Inside the tapering tail boom of a small glider, two thin tubes that guide the elevator pushrods need a second support, 189 mm behind the first. The part stands between 745 and 748 mm from the spinner's tip, where the shell's inside has shrunk, at the rear face, to 55.7 mm wide, 15.5 mm above the thrust line and 22.8 mm below it, with 53.1 mm between the seam lips; the tubes are 4.5 mm across and cross it at y = −5.5, z = 6.1 and y = 5.5, z = 0.1, about 4 degrees off the axis. The rods inside push and pull with up to 32 N along their length, every gram here acts far behind the balance point, and six are wanted a year.

The rods' force runs along the tubes, so this frame only has to hold two tubes in place and keep the boom in shape. A flat plate of 3 mm plywood, laser-cut and glued in, does both.

The boom narrows towards the tail, so the outline is taken at the rear face, the smaller one, less 0.1 mm for glue; a square-cut edge then fits along its whole thickness. Flat sides let the plate drop between the seam lips.

The two holes are 4.8 mm, which lets the 4.5 mm tubes pass at their slant before they are glued.

Below them a slot of 32 × 11 mm takes out weight where it counts most. It leaves 4.7 mm of wood under the lower hole and as much above the belly in the middle, narrowing to 3.8 mm near the slot's ends.

The part in FreeCAD (millimetres):

```python
"""Boom former, drawn flat: x is the glider's y, y its z from the thrust line, and z runs aft from the front face at 745."""

import math
import FreeCAD as App
import Part
from FreeCAD import Vector

FUSELAGE = [
    (51, 26.0, 26.0, 2.00, 26.0, 2.00),
    (100, 31.0, 31.6, 1.92, 30.0, 2.00),
    (160, 35.6, 37.6, 1.77, 33.2, 2.03),
    (220, 38.5, 41.5, 1.69, 34.3, 2.07),
    (257, 39.6, 42.8, 1.66, 34.5, 2.08),
    (316, 40.6, 43.0, 1.80, 34.5, 2.10),
    (380, 41.0, 40.3, 2.15, 34.5, 2.25),
    (440, 40.9, 36.5, 2.48, 34.5, 2.42),
    (506, 40.3, 32.0, 2.55, 34.5, 2.55),
    (573, 38.6, 26.8, 2.45, 34.0, 2.60),
    (640, 35.4, 22.0, 2.35, 31.6, 2.60),
    (700, 32.1, 18.6, 2.25, 27.6, 2.60),
    (767, 27.2, 15.6, 2.15, 22.0, 2.60),
    (820, 22.6, 13.6, 2.20, 17.4, 2.55),
    (869, 17.5, 12.0, 2.40, 13.0, 2.50),
    (905, 13.0, 11.0, 2.60, 10.2, 2.40),
    (960, 6.0, 9.0, 2.60, 6.5, 2.20),  # keel under the tailplane
]
SHELL_WALL = 0.85
LIP_HEIGHT = 3
GLUE = 0.1
RIB = 0.8
TAIL_TE, TAIL_SWEEP = 995.3, 4.4
ELEVATOR_CHORD = 14.4
ROD_Y = 9.4
HORN_PIN_Z = 9.5
ROD_SPAN, ROD_SKEW, ELEVATOR_ARM = 511, 0.75, 11  # pushrod from pin to pin; its degrees off square to the elevator's hinge, in plan; servo arm
GUIDE_D = 4.5
PLY = 3
FORMER_X = 745
TRAY_Z = -11
SERVO_TRAY_Z = TRAY_Z - PLY
TAIL_SERVO = (23.5, 26.5, 8, 6, -3.25, 4.2)
SERVO_SPACER = 1  # under the tail servos' lugs: the pushrods' wires then cross with 1.7 between them


def tan(degrees):
    return math.tan(math.radians(degrees))


def curve(points):
    spline = Part.BSplineCurve()
    spline.interpolate(Points=points, Parameters=[float(k) for k in range(len(points))])
    return spline.toShape()


def fuselage_row(x):
    """The row at x, on a smooth curve through the given rows."""
    xs = [row[0] for row in FUSELAGE]
    k = min(max(sum(at <= x for at in xs) - 1, 0), len(xs) - 2)
    step = xs[k + 1] - xs[k]
    t = (x - xs[k]) / step

    def slope(j, i):
        rates = [(FUSELAGE[n + 1][i] - FUSELAGE[n][i]) / (xs[n + 1] - xs[n]) for n in (max(j - 1, 0), min(j, len(xs) - 2))]
        return step * sum(rates) / 2 if rates[0] * rates[1] > 0 else 0

    weights = ((1 + 2 * t) * (1 - t) ** 2, t * (1 - t) ** 2, t * t * (3 - 2 * t), t * t * (t - 1))
    return [sum(w * v for w, v in zip(weights, (FUSELAGE[k][i], slope(k, i), FUSELAGE[k + 1][i], slope(k + 1, i)))) for i in range(1, 6)]


def oval(x, side, inset):
    """Half width, height and fullness of the upper (1) or lower (-1) half section."""
    half, height, upper, depth, lower = fuselage_row(x)
    return (half - inset, height - inset, upper) if side > 0 else (half - inset, depth - inset, lower)


def half_width(x, z, inset=0.0):
    half, height, n = oval(x, 1 if z > 0 else -1, inset)
    return half * (1 - (abs(z) / height) ** n) ** (1 / n)


def arch(x, side, inset=0.0):
    """The half section from right to left, drawn flat."""
    half, height, n = oval(x, side, inset)
    points = []
    for k in range(17):
        turn = math.pi * k / 16
        r = (abs(math.cos(turn)) ** n + abs(math.sin(turn)) ** n) ** (-1 / n)
        points.append(Vector(half * r * math.cos(turn), side * height * r * math.sin(turn), 0))
    return curve(points)


def tail_te(y):
    return TAIL_TE - y * tan(TAIL_SWEEP)


def pos(x, y, z):
    return App.Placement(Vector(x, y, z), App.Rotation())


def rot(axis, degrees):
    return App.Placement(Vector(0, 0, 0), App.Rotation(axis, degrees))


Y_AXIS, Z_AXIS = Vector(0, 1, 0), Vector(0, 0, 1)
TAIL_FRAME = {s: pos(tail_te(ROD_Y) - ELEVATOR_CHORD, s * ROD_Y, 0) * rot(Z_AXIS, s * TAIL_SWEEP) for s in (1, -1)}
TAIL_SERVO_Z = {s: SERVO_TRAY_Z - PLY / 2 + s * (PLY / 2 + SERVO_SPACER + TAIL_SERVO[2] / 2) for s in (1, -1)}
ROD_RISE = {s: math.asin((HORN_PIN_Z - z - ELEVATOR_ARM) / ROD_SPAN) for s, z in TAIL_SERVO_Z.items()}
ROD_PLAN = {s: TAIL_FRAME[s] * rot(Z_AXIS, -s * ROD_SKEW) for s in (1, -1)}
ROD_FRAME = {s: ROD_PLAN[s] * pos(0, 0, HORN_PIN_Z) * rot(Y_AXIS, -math.degrees(ROD_RISE[s])) for s in (1, -1)}


def spot(frame, x=0.0, y=0.0, z=0.0):
    return frame.multVec(Vector(x, y, z))


def rod_at(side, x):
    """Where an elevator's pushrod passes the station x."""
    a, b = spot(ROD_FRAME[side]), spot(ROD_FRAME[side], -ROD_SPAN)
    return a + (b - a) * ((x - a.x) / (b.x - a.x))


def former_blank():
    """The fuselage's inside at the former, with flat sides that pass between the lips."""
    x = min((FORMER_X, FORMER_X + PLY), key=lambda at: sum(oval(at, 1, 0)[:2]) + oval(at, -1, 0)[1])
    outline = Part.Face(Part.Wire([arch(x, side, SHELL_WALL + GLUE) for side in (1, -1)]))
    half = half_width(x, LIP_HEIGHT, SHELL_WALL + 2 * GLUE + RIB)
    sides = Part.makeBox(2 * half, 100, PLY + 2, Vector(-half, -50, -1))
    return outline.extrude(Vector(0, 0, PLY)).common(sides)


def guide_holes():
    return [(p.y, p.z) for p in (rod_at(s, FORMER_X + PLY / 2) for s in (1, -1))]


def slot_overall(width, height, y):
    r = height / 2
    c = width / 2 - r
    wire = Part.Wire([
        Part.LineSegment(Vector(-c, y - r, 0), Vector(c, y - r, 0)).toShape(),
        Part.Arc(Vector(c, y - r, 0), Vector(c + r, y, 0), Vector(c, y + r, 0)).toShape(),
        Part.LineSegment(Vector(c, y + r, 0), Vector(-c, y + r, 0)).toShape(),
        Part.Arc(Vector(-c, y + r, 0), Vector(-c - r, y, 0), Vector(-c, y - r, 0)).toShape(),
    ])
    return Part.Face(wire).extrude(Vector(0, 0, PLY))


former = former_blank()
former = former.cut(slot_overall(32, 11, -12.5))
for x, y in guide_holes():
    former = former.cut(Part.makeCylinder(GUIDE_D / 2 + 0.16, PLY, Vector(x, y, 0)))

result = former
Part.show(result)
```
